On a spraying drone, the nose and tail arms fold down for transport. This part stops each of them, even when the operator lets go. 200 are needed a year.

Measured from the hinge pin's axis:
- The frame's flat underside lies 17 mm below it.
- Three M5 threads open in that underside, in a row 35.3 mm inboard and 25 mm apart. They start behind a 2.3 mm plate and are 10 mm deep.
- The folded arm hangs 69° below level. Its flat inner face is 46 mm wide and lies 7 mm inboard of the pin's axis, parallel to it.
- A rubber pad of 46 × 20 × 10 mm is to be bonded to this part, and that face comes to rest on it, the pad's middle about 22 mm down the arm from the pin.
- At the nose a camera stands inboard; keep within 46 mm of the pin.

A falling arm brings about 11 J. The part works outdoors, in dust and spray.

The pad needs a flat seat parallel to the arm's face, and the blow must go into the three threads. A short length of 63.5 × 19.05 mm flat bar does both, so sawing and drilling are enough.

The arm hangs at 69°, so one end is sawn 21° off square. The slanted face is 20.4 mm high and takes the 20 mm pad whole. It lies a pad's thickness short of the arm. The bar is 32.6 mm long at the top and 39.9 mm at the bottom, and its back stays 44.3 mm from the pin, clear of the camera.

Three 5.5 mm holes take M5 × 30 screws from below. Through bar and plate, 8.7 mm remain for the thread. If the pad yields 4 mm, the mean push is 11 J / 4 mm = 2.8 kN, and the peak about twice that, 5.5 kN. It pries the bar down about its top back edge, 9 mm behind the screws, with a lever of 21.9 mm: 5.5 kN × 21.9 / 9 = 13.4 kN, or 4.5 kN a screw. 8.7 mm of M5 thread in the frame's 6061-T6 holds about 12 kN, so the threads bear it. The bar is of 6061-T6 too and bears it easily, and anodising protects it.

CAD program (OpenSCAD, mm):

```openscad
// Fold stop, as it stands at the tail: x runs outboard from the aircraft's middle, z up from the bar's mid-height.
// The hinge pin's axis lies at x = 343.3, z = 26.5.

$fn = 96;

CLEAR_5 = 5.5;  // clearance hole
BELLY = 563;  // underside of the bottom plate
END_ROOT = [343, 0, 597];
END_RISE = 1;
END_FOLD = 70;

BRACKET_DEEP = 14;
BRACKET_SCREW = 25;
STOP_BAR = [63.5, 19.05];
STOP_BACK = 299;
BUFFER = [46, 20, 10];
PIN_Z = -17;
HEEL_R = 7;
ROOT_BACK = -28;

STOP_SCREWS = [for (k = [1, 0, -1]) [END_ROOT.x + ROOT_BACK - BRACKET_DEEP / 2, k * BRACKET_SCREW]];
STOP_LEAN = 90 - END_FOLD + END_RISE;
STOP_Z = BELLY - STOP_BAR[1] / 2;

// The middle of the stop's slanted end, a buffer's thickness short of the heel of a folded nose or tail arm.
function stop_end() =
    let (x = END_ROOT.x - PIN_Z * sin(END_RISE),
         z = END_ROOT.z + PIN_Z * cos(END_RISE))
    x + (z - STOP_Z) * tan(STOP_LEAN) - (HEEL_R + BUFFER[2]) / cos(STOP_LEAN);

// Upright round bosses at places [x, y].
module post(d, places, z0, z1) {
    for (p = places)
        translate([p.x, p.y, min(z0, z1)])
            cylinder(d = d, h = abs(z1 - z0));
}

width = STOP_BAR[0];
thick = STOP_BAR[1];
end = stop_end();
slant = thick / 2 * tan(STOP_LEAN);

difference() {
    rotate([90, 0, 0])
        linear_extrude(height = width, center = true)
            polygon([
                [STOP_BACK, -thick / 2],
                [end + slant, -thick / 2],
                [end - slant, thick / 2],
                [STOP_BACK, thick / 2]
            ]);
    post(CLEAR_5, STOP_SCREWS, -thick, thick);
}
```
